Some pieces of our toy kit have only a blind hole to offer, and a beam has to be fastened to them. Design the pin for that: three per kit, 120,000 a year.

Measure from the plane where the two pieces meet; each face lies 0.1 mm back from it.
- On one side is a beam 9.8 mm thick with a 7.6 mm hole right through, narrowing to 7.5 mm in the middle. Each end of the hole has a mouth 8.4 mm wide, whose floor is a 45° cone that leads down to the bore, and the bore proper runs from 1.0 to 9.0 mm.
- On the other side is a blind hole of the same bore and mouth, 5.1 mm deep.

Nothing may stick out of the beam's far side. The pin should stay in the beam when the pieces are pulled apart. A child fits and removes it by hand, with 50 N at most, again and again.

The two sides need different ends. In the beam there is a far mouth, so a bead can open there and hold. In a blind hole a bead has nowhere to open, so that end is plain and grips by its spring alone. The plain end therefore lets go first, and the pin stays with the beam.

I make it a slit tube in acetal, which springs back after many uses and slides well. The shank is 7.75 mm, 0.15 mm over the hole. The bead is 8.05 mm, starts at 9.0 mm and ends at 9.9 mm, flush with the beam's far face. Squeezing it to 7.5 mm uses up about 0.55 × π = 1.7 mm of circumference, so the slit is 2.2 mm and runs the whole length. The bore is 5.6 mm.

An 8.2 mm collar fills the two facing mouths and sets the depth. The plain end is 4.6 mm long, clear of the hole's floor, and tapers with it. Injection moulded; the hand force is to be tested.

The model, in CadQuery:

```python
"""Socket pin. Snaps through a beam, and grips in a blind socket."""

from math import radians, tan
import cadquery as cq

PITCH = 10
GAP = 0.1                       # each face stands this far inside its grid line
BORE = 7.6
MOUTH_DEPTH = 0.9
COLLAR = 8.2
SEAT = GAP + MOUTH_DEPTH        # from a grid line to the foot of the cone in a hole's mouth
COLLAR_LAND = SEAT - (COLLAR - BORE) / 2
SPRING = 0.15                   # a slit pin is moulded this much over its hole, and closes as it goes in
GRIP = BORE + SPRING
BEAD, BEAD_RAMP = 0.15, 0.4     # stands over a pin's shank, and opens behind the hole; its flanks are shallow, for a child's hand
PIN_BORE = 5.6
PIN_SLIT = 2.2
LEAD_IN = 0.4
DRAFT = 0.6
SLOPE = tan(radians(DRAFT))
LONG_LAND, SHORT_LAND, PLAIN_END = PITCH - SEAT, 4, 4.6   # from the grid plane to the bead, to the start of the plain end's lead-in, and to the plain end's tip


def turned(points):
    """A body of revolution about Z from (radius, z) points."""
    return cq.Workplane("XZ").polyline(points).close().revolve(360, (0, 0, 0), (0, 1, 0))


def tapered(diameter, depth):
    """The radius of a hole, or of the pin that fits it, at a depth under the grid plane: both have the same draft."""
    return diameter / 2 - (depth - SEAT) * SLOPE


def beaded_end(land):
    """From the collar outward: a bead that opens behind a hole of this length, and pulls out again over its ramp."""
    return [(GRIP / 2, SEAT), (GRIP / 2, land), (GRIP / 2 + BEAD, land + BEAD_RAMP), (GRIP / 2, land + MOUTH_DEPTH)]


def plain_end():
    """From the collar outward: it grips by its spring alone, in a blind socket or in half a hole."""
    return [(GRIP / 2, SEAT), (tapered(GRIP, SHORT_LAND), SHORT_LAND), (tapered(GRIP, PLAIN_END) - LEAD_IN, PLAIN_END)]


def pin_core(length, bore=PIN_BORE):
    """The bore of a pin, from the grid plane to both ends."""
    end_radius = bore / 2 + length * SLOPE
    return turned([(0, -length), (end_radius, -length), (bore / 2, 0), (end_radius, length), (0, length)])


def pin_slit(length):
    """The slit in one side of a pin, drafted from the grid plane to both ends."""
    wide = PIN_SLIT / 2 + GAP
    narrow = wide - length * SLOPE
    return (
        cq.Workplane("YZ")
        .polyline([(-wide, -length), (wide, -length), (narrow, 0), (wide, length), (-wide, length), (-narrow, 0)])
        .close()
        .extrude(COLLAR)
    )


upper = beaded_end(LONG_LAND)
lower = plain_end()

halves = [[(0, end[-1][1]), *end[::-1], (COLLAR / 2, COLLAR_LAND)] for end in (upper, lower)]
pin = (
    turned([*halves[0], *[(r, -z) for r, z in halves[1][::-1]]])
    .cut(pin_core(PITCH))
    .cut(pin_slit(PITCH))
)

result = pin
```
